Close the rear of a small motor and guide its rear bearing. Heights are from the motor's rear face, z = 0, inward.

The motor's bore is Ø20.00 in hard moulding compound, with a Ø22.2 recess 0.8 mm deep at the rear face. The bearing is Ø13 and 4 mm wide, from z = 1.1 to 5.1. Its outer ring has to slide along the axis, yet may add no more than 0.02 mm of sideways error, also at 95 °C, as the air gap is 0.04 mm. A wave washer, Ø12.6 outside and Ø10.4 inside, sits behind that ring in 0.6 mm of room and pushes with 10 N. The shaft ends at z = 1.1, and the rotor begins at 5.5.

Sideways load is 15 N. The motor is rated IP20. One per motor, 200,000 a year.

The cover is a turned ring in aluminium 6061-T6. Spigot and bearing seat are cut in one chucking, because any run-out between them moves the rotor.

The spigot is Ø20.02, 0.02 mm tight in the bore, and 4.8 mm deep from the rear face, 0.7 mm short of the rotor. The seat is Ø13.018. That lets the ring slide and shifts it by 0.009 mm at nominal size, or 0.013 mm if the ring is 0.008 mm under size; at 95 °C the aluminium adds 0.006 mm.

The floor is 0.5 mm thick, so the washer has its 0.6 mm between z = 0.5 and the bearing at 1.1. A Ø8 hole in the floor leaves a full land under the washer, and is smaller than the 12.5 mm that IP20 keeps out. The head is Ø22 and 0.8 mm thick. It fills the recess flush, with 0.1 mm all round for epoxy. A 0.3 mm chamfer leads the bearing in.

CAD program (CadQuery, mm):

```python
"""Rear cover. The 695 bearing slides in its bore, with the wave washer on the floor behind it."""

import cadquery as cq

BORE_D = 20.0
SHAFT_D = 5.0
REAR_BEARING = (SHAFT_D, 13.0, 4.0, 7.0, 11.2, 2.4)  # 695ZZ
HEAD_D = 22.0
EDGE = 0.3
SMALL_EDGE = 0.15
SPIGOT_D = BORE_D + 0.02  # tight, so it centres the bearing and keeps the epoxy from the air gap; 0.1 % of strain, 12 MPa in the compound
HEAD_T = 0.8
REAR_SEAT_D = REAR_BEARING[1] + 0.018
COVER_H, COVER_FLOOR, COVER_HOLE = 4.8, 0.5, 8.0

r, seat, head, small = SPIGOT_D / 2, REAR_SEAT_D / 2, HEAD_D / 2, SMALL_EDGE
cover = (
    cq.Workplane("XZ")
    .polyline([(COVER_HOLE / 2, 0), (head - small, 0), (head, small), (head, HEAD_T), (r, HEAD_T), (r, COVER_H - EDGE), (r - EDGE, COVER_H),
               (seat + EDGE, COVER_H), (seat, COVER_H - EDGE), (seat, COVER_FLOOR), (COVER_HOLE / 2, COVER_FLOOR)])
    .close()
    .revolve(360, (0, 0, 0), (0, 1, 0))
)

result = cover
```
